Prosthetic elbow, fixed half: it carries motor and gears on the upper arm. 12 a year; 17 N m peak. Datum: elbow axis; x down the limb, y back, z toward the wearer.

- Slot in the upper arm: z = -7.5 to 8.54, floor at x = -58, M4 screws at (-48, -3.5), (-48, 9.5), (-45, 24); round recess of 78.6 mm.
- Stator 40 x 8 from z = 7; rotor bearing 11 x 5 from z = 1.3.
- Ring gear 36 outside, z = -7.2 to 0.5.
- At z = -7.5, a cross 4 thick along x and y, arms 10 wide to radius 32, 5 mm pads on the flanks, squeezed 0.3.
- Torque sensor: the cross (the program's spider) has a hub of 42 mm and, at 225°, a tab 7 wide to radius 28 with two magnets. A Hall probe with a 4 mm nose faces them at radius 25.5, its shoulder at z = -1.5.
- Gear ring on that face: M2.5 at 38° and 52° in each quarter, on 72 mm; two 3 mm dowels on 70, at 45°.
- Cap of 76 mm at z = 24, four M2.5 on 68.
- The forearm's back edge, at x = 4 and 42 mm behind the axis, must stop 3° past straight.

Motor and gears share one axis, so one milled block of 6061 holds both: a drum of 78 mm with a 2 mm web between them. The stator goes in from one side. Ring gear and cross go in from the other, where the cross has a pocket 4.1 mm deep. Its flanks stand 9.7 mm from the middle, which squeezes each pad by 0.3.

Round the motor the drum carries little. I hollow it down to a 6 mm floor, with a 1.2 mm outer wall and a 1.5 mm sleeve round the stator, and leave four posts for the cap's screws.

A tongue 16 mm thick slides into the upper arm's slot with 0.04 mm of play. Its edges are bevelled to find the way in, and it stops 3.5 mm short of the slot's floor.

A rib round the back, out to 46.4 mm, ends where the forearm's edge arrives 3° past straight. The peak torque puts about 400 N on it.

CAD program (build123d, mm):

```python
"""Elbow housing. The rotor's sun drives four planets, whose carrier is the wave generator."""

import math
from build123d import *

UPPER_ARM = 275
UPPER_OFFSET = 3
HUMERAL_AT = 188
ELBOW_BEND = (0, 135)
OVERRUN = 3
PRESS = 0.01
GLUE = 0.05
LEAD = 0.3  # lead-in chamfer
DOWEL_D = 3
SEAT = {9: 8.993, 11: 10.99, 12: 11.99, 13: 12.99, 15: 14.99, 21: 20.99, 42: 41.99}  # M6, where the fit holds the outer ring; these bearings have clearance C3
STATOR_D = 40
STACK = 8
SPIDER_T = 4
SPIDER_R = 32
SPIDER_ARM = 10
SPIDER_D = 42
PAD_W = 5
PROBE_R = 25.5
PROBE_ANGLE = 45
TAB_END = 28
TAB_W = 7
ELBOW_D = 78
ELBOW_SPLIT = -7.5
ELBOW_TOP = 24
ELBOW_PCD = 72
ANNULUS_D = 36
GEAR_TOP = 0.5
ELBOW_STACK = 7
ELBOW_BEARINGS = (1.3, 26.5)
ELBOW_CAP_PCD = 68
ELBOW_CAP_D = 76
ELBOW_PROBE = 225
RIB_R, RIB_W, FORE_LIP = 42.7, 7.4, 4  # the rib round the elbow's back, and the edge of the forearm that meets its end
TONGUE_T = 16
TONGUE_TIP = -54.5
TONGUE_SCREWS = [(-6.5, -39), (6.5, -39), (21, -42)]
CUT, KEEP = Mode.SUBTRACT, Mode.INTERSECT


def across(along, at):
    """The sketch plane square to an axis: (x, y) along Z, (y, z) along X, (x, z) along Y."""
    return {"Z": Plane.XY.offset(at), "X": Plane.YZ.offset(at), "Y": Plane.XZ.offset(-at)}[along]


def push(sketch, start, end, along, mode):
    way = [math.copysign(along == k, end - start) for k in "XYZ"]
    extrude(sketch, abs(end - start), dir=way, mode=mode)


def polar(r, angle):
    return r * math.cos(math.radians(angle)), r * math.sin(math.radians(angle))


def swung(points, angle):
    """Corners turned about the origin."""
    return [(*tuple(Vector(*p[:2]).rotate(Axis.Z, angle))[:2], *p[2:]) for p in points]


def circle(pcd, count, start=0):
    return [polar(pcd / 2, start + k * 360 / count) for k in range(count)]


def rect(u0, u1, v0, v1, r=0):
    return [(u0, v0, r), (u1, v0, r), (u1, v1, r), (u0, v1, r)]


def rounded(outline):
    """A face through corners (u, v) or (u, v, radius)."""
    twice = sum(a[0] * b[1] - a[1] * b[0] for a, b in zip(outline, [*outline[1:], outline[0]]))
    outline = outline[::1 if twice > 0 else -1]
    corners, bends = [Vector(*p[:2]) for p in outline], []
    for k, (p, here) in enumerate(zip(outline, corners)):
        back, on = ((side - here).normalized() for side in (corners[k - 1], corners[(k + 1) % len(corners)]))
        r, half = p[2] if p[2:] else 0, math.radians(back.get_angle(on)) / 2
        bends.append([here + back * (r / math.tan(half)), here + (back + on).normalized() * (r / math.sin(half) - r), here + on * (r / math.tan(half))] if r else [here])
    edges = []
    for k, bend in enumerate(bends):
        assert (bend[0] - bends[k - 1][-1]).dot(corners[k] - corners[k - 1]) > 0, f"no room for the radius at {outline[k]}"
        edges += [Edge.make_line(bends[k - 1][-1], bend[0])] + ([Edge.make_three_point_arc(*bend)] if bend[1:] else [])
    return Face(Wire(edges))


def prisms(outlines, start, end, along="Z", mode=Mode.ADD):
    push(Sketch([across(along, start) * rounded(outline) for outline in outlines]), start, end, along, mode)


def prism(outline, start, end, along="Z", mode=Mode.ADD):
    prisms([outline], start, end, along, mode)


def disc(d, start, end, at=((0, 0),), along="Z", mode=Mode.ADD, bore=0):
    with BuildSketch(across(along, start)) as sketch:
        with Locations(*at):
            Circle(d / 2)
            if bore:
                Circle(bore / 2, mode=CUT)
    push(sketch.sketch, start, end, along, mode)


def holes(d, start, end, at=((0, 0),), along="Z"):
    disc(d, start, end, at, along, CUT)


def countersink(wide, narrow, face, end, at, along):
    way = [math.copysign(along == k, end - face) for k in "XYZ"]
    with Locations(*[Plane(across(along, face).from_local_coords(p), z_dir=way) for p in at]):
        Cone(wide / 2, narrow / 2, (wide - narrow) / 2, align=(Align.CENTER, Align.CENTER, Align.MIN), mode=CUT)


def bores(d, mouth, end, at=((0, 0),), along="Z"):
    """Seats, with a lead-in at the mouth."""
    holes(d, mouth, end, at, along)
    countersink(d + 2 * LEAD, d - 2 * LEAD, mouth, end, at, along)


def arc_bar(r, width, first, last, start, end, mode=Mode.ADD):
    """A round-ended bar or slot about Z, between two angles."""
    with BuildSketch(across("Z", start)) as sketch:
        SlotArc(Edge.make_three_point_arc(*(polar(r, a) for a in (first, (first + last) / 2, last))), width)
    push(sketch.sketch, start, end, "Z", mode)


def turned(profile, along="Z", mode=Mode.ADD):
    """A body of revolution through corners (diameter, length) or (diameter, length, chamfer)."""
    corners, points = [Vector(p[0] / 2, p[1]) for p in profile], []
    for k, (p, here) in enumerate(zip(profile, corners)):
        sides = corners[k - 1], corners[(k + 1) % len(corners)]
        points += [here + (side - here).normalized() * p[2] for side in sides] if p[2:] else [here]
    face = rounded([(p.X, p.Y) if along == "Z" else (p.Y, p.X) for p in points])
    revolve(Plane.XZ * face, Axis.Z if along == "Z" else Axis.X, mode=mode)


def spider_pocket(face, floor):
    """Room for the spider, its pads and its tab."""
    holes(SPIDER_D + 1, face, floor)
    reach, half = SPIDER_R + 0.4, SPIDER_ARM / 2 + PAD_W - 0.3  # the pads are squeezed
    for turn in (0, 90):
        prism(swung(rect(-reach, reach, -half, half, 2), turn), face, floor, mode=CUT)
        prism(swung(rect(-TAB_END - 0.5, TAB_END + 0.5, -TAB_W / 2 - 1.5, TAB_W / 2 + 1.5, 2), PROBE_ANGLE + turn), face, floor, mode=CUT)


ELBOW_SCREWS, ELBOW_DOWELS = circle(ELBOW_PCD, 4, 38) + circle(ELBOW_PCD, 4, 52), circle(ELBOW_PCD - 2, 2, 45)
TONGUE_HOLES = [(HUMERAL_AT - UPPER_ARM - z, y + UPPER_OFFSET) for y, z in TONGUE_SCREWS]

floor, top, tip, posts = ELBOW_SPLIT + 6, ELBOW_SPLIT + TONGUE_T, TONGUE_TIP, circle(ELBOW_CAP_PCD, 4)
with BuildPart() as housing:
    disc(ELBOW_D, ELBOW_SPLIT, ELBOW_TOP + 2)
    bores(ELBOW_CAP_D, ELBOW_TOP + 2, ELBOW_TOP)
    with BuildSketch(Plane.XY.offset(ELBOW_SPLIT)) as tongue:
        Circle(RIB_R + RIB_W / 2)
        add(rounded(swung(rect(-60, FORE_LIP, 20, 60), OVERRUN - ELBOW_BEND[0])), mode=KEEP)  # the rib's end stops the straight forearm
        Circle(ELBOW_D / 2)
        add(rounded([(-30, -10), (tip, -10, 5), (tip, 30, 8), (-20, 30)]))
        fillet(tongue.vertices().filter_by(lambda v: abs(math.hypot(v.X, v.Y) - ELBOW_D / 2) < 0.1 and v.X < 10 or abs(v.Y - 30) < 0.1 and v.X > -40), 3.2)
    extrude(amount=TONGUE_T)
    prisms([[(tip - 1, z + side * 1.8), (tip + 1.8, z - side), (tip - 1, z - side)] for z, side in ((ELBOW_SPLIT, 1), (top, -1))], -15, 35, "Y", CUT)  # lead the tongue into its slot
    arc_bar(RIB_R - 0.4, RIB_W - 2, 98, 143, ELBOW_SPLIT, top - 2, CUT)
    holes(2.2, ELBOW_SPLIT, top, [polar(RIB_R, a) for a in (101, 140)])
    with BuildSketch(Plane.XY.offset(floor)) as hollow:
        Circle(ELBOW_D / 2 - 1.2)
        with PolarLocations(ELBOW_CAP_PCD / 2 + 3, 4):
            SlotOverall(13, 5.4, mode=CUT)
        fillet(hollow.vertices().filter_by(lambda v: math.hypot(v.X, v.Y) > ELBOW_D / 2 - 1.3), 3.1)
        Circle(STATOR_D / 2 + 1.5, mode=CUT)
    extrude(amount=ELBOW_TOP - floor, mode=CUT)
    holes(STATOR_D + 6, ELBOW_STACK + STACK, ELBOW_TOP)
    turned([(0, ELBOW_SPLIT), (ANNULUS_D, ELBOW_SPLIT), (ANNULUS_D, GEAR_TOP), (9, GEAR_TOP), (9, ELBOW_BEARINGS[0]), (SEAT[11], ELBOW_BEARINGS[0]), (SEAT[11], ELBOW_BEARINGS[0] + 4, LEAD), (15, ELBOW_BEARINGS[0] + 4),
            (15, GEAR_TOP + 2), (STATOR_D - 2.4, GEAR_TOP + 2), (STATOR_D - 2.4, ELBOW_STACK), (STATOR_D + GLUE, ELBOW_STACK), (STATOR_D + GLUE, ELBOW_TOP), (0, ELBOW_TOP)], mode=CUT)
    spider_pocket(ELBOW_SPLIT, ELBOW_SPLIT + SPIDER_T + 0.1)
    holes(2.5, ELBOW_SPLIT, floor, ELBOW_SCREWS)
    holes(DOWEL_D - PRESS, ELBOW_SPLIT, floor, ELBOW_DOWELS)
    holes(4 + GLUE, ELBOW_SPLIT, floor, [polar(PROBE_R, ELBOW_PROBE)])
    holes(2.5, ELBOW_TOP, ELBOW_TOP - 8, posts)
    holes(4.1, ELBOW_SPLIT, ELBOW_TOP, TONGUE_HOLES)

result = housing.part
```
